This is an intermediate gear in a toy's leg drive. It turns freely on a fixed 2 mm steel pin, between a pulley's end face at height 0 and a boss face at 9.9 mm. Both its partners are nylon and sit on a second pin, 13.5 mm away. A 12-tooth pinion drives it, with teeth from -0.7 to 3.7 mm; it drives a 42-tooth wheel that lies from 4.3 to 8.9 mm. All teeth are module 0.5 at 20°, with profile shifts of +0.25 on pinions and -0.25 on wheels.

The case leaves 23 mm across. The gear runs at about 260 rpm, greased at the pin, and passes on at most 0.08 N m before a clutch slips. Quantity: 120,000 a year.

With 13.5 mm between the pins and module 0.5, each pair has 54 teeth. So this gear carries a 42-tooth wheel for the input and a 12-tooth pinion for the output, in one moulding. Acetal runs better against the nylon partners than nylon would on itself.

At the pinion's 3 mm pitch radius 0.08 N m is 27 N. Over the partner's 4.6 mm face, with a form factor of 0.3, that bends the teeth at 27 / (4.6 × 0.5 × 0.3) = 39 MPa.

The wheel is 3.2 mm thick and hollowed from below to a 1.8 mm web. Rim and hub are then about 1.5 mm thick, so it cools evenly and stays round. The bore is 2.15 mm. The top ends in a land only 3.4 mm across and 0.4 mm high: it rubs at a small radius, and the gate's stub stays below it. The gear is 9.5 mm high, which leaves 0.4 mm for end float.

The model, in FreeCAD:

```python
"""Second gear. Z runs up along the pin; the pulley's end face, height 0 in the brief, is at z = -9.3 here."""

import math
import FreeCAD as App
import Part
from FreeCAD import Vector

FINE = 0.5
PINION_TEETH = 12
WHEEL_TEETH = 42
PRESSURE_ANGLE, SHIFT, ADDENDUM, BACKLASH = 20, 0.25, 1, 0.12
SECOND_Z = (-9.1, -5.9, 0.4)
THRUST_LAND = (3.4, 0.4)
WHEEL_BORE = 2.15
PIN_BOSS = 4.6
WEB = 1.8


def teeth(module, count, shift, z):
    """Involute teeth, the first of them along X."""
    pitch, angle = module * count / 2, math.radians(PRESSURE_ANGLE)
    base, root, tip = pitch * math.cos(angle), pitch + module * (shift - 1.25), pitch + module * (shift + ADDENDUM)
    thick = module * (math.pi / 2 + 2 * shift * math.tan(angle)) - BACKLASH / 2

    def involute(r):
        a = math.acos(min(base / r, 1))
        return math.tan(a) - a

    def point(r, k, side):
        a = 2 * math.pi * k / count + side * (thick / 2 / pitch + involute(pitch) - involute(r))
        return Vector(r * math.cos(a), r * math.sin(a), z)

    low = max(base, root)
    edges = []
    for k in range(count):
        if low > root:
            edges.append(Part.LineSegment(point(root, k, -1), point(low, k, -1)).toShape())
        edges.append(Part.Arc(*(point(r, k, -1) for r in (low, (low + tip) / 2, tip))).toShape())
        edges.append(Part.LineSegment(point(tip, k, -1), point(tip, k, 1)).toShape())
        edges.append(Part.Arc(*(point(r, k, 1) for r in (tip, (low + tip) / 2, low))).toShape())
        if low > root:
            edges.append(Part.LineSegment(point(low, k, 1), point(root, k, 1)).toShape())
        edges.append(Part.LineSegment(point(root, k, 1), point(root, (k + 1) % count, -1)).toShape())
    return Part.Face(Part.Wire(edges))


def ring(outer, inner, low, high):
    tube = Part.makeCylinder(outer / 2, high - low, Vector(0, 0, low))
    if inner:
        tube = tube.cut(Part.makeCylinder(inner / 2, high - low, Vector(0, 0, low)))
    return tube


def pinion(module, low, top):
    gear = teeth(module, PINION_TEETH, SHIFT, low).extrude(Vector(0, 0, top - THRUST_LAND[1] - low))
    return gear.fuse(ring(THRUST_LAND[0], 0, low, top)).removeSplitter()


def cluster(levels, pinion_module):
    """A wheel with the next stage's pinion, cored from below."""
    low, step, top = levels
    gear = teeth(FINE, WHEEL_TEETH, -SHIFT, low).extrude(Vector(0, 0, step - low))
    gear = gear.fuse(pinion(pinion_module, step, top)).removeSplitter()
    gear = gear.cut(ring(FINE * WHEEL_TEETH - 4.6, PIN_BOSS + 0.6, low, step - WEB))
    gear = gear.cut(ring(WHEEL_BORE, 0, low, top))
    return gear.removeSplitter()


result = cluster(SECOND_Z, FINE)
Part.show(result)
```
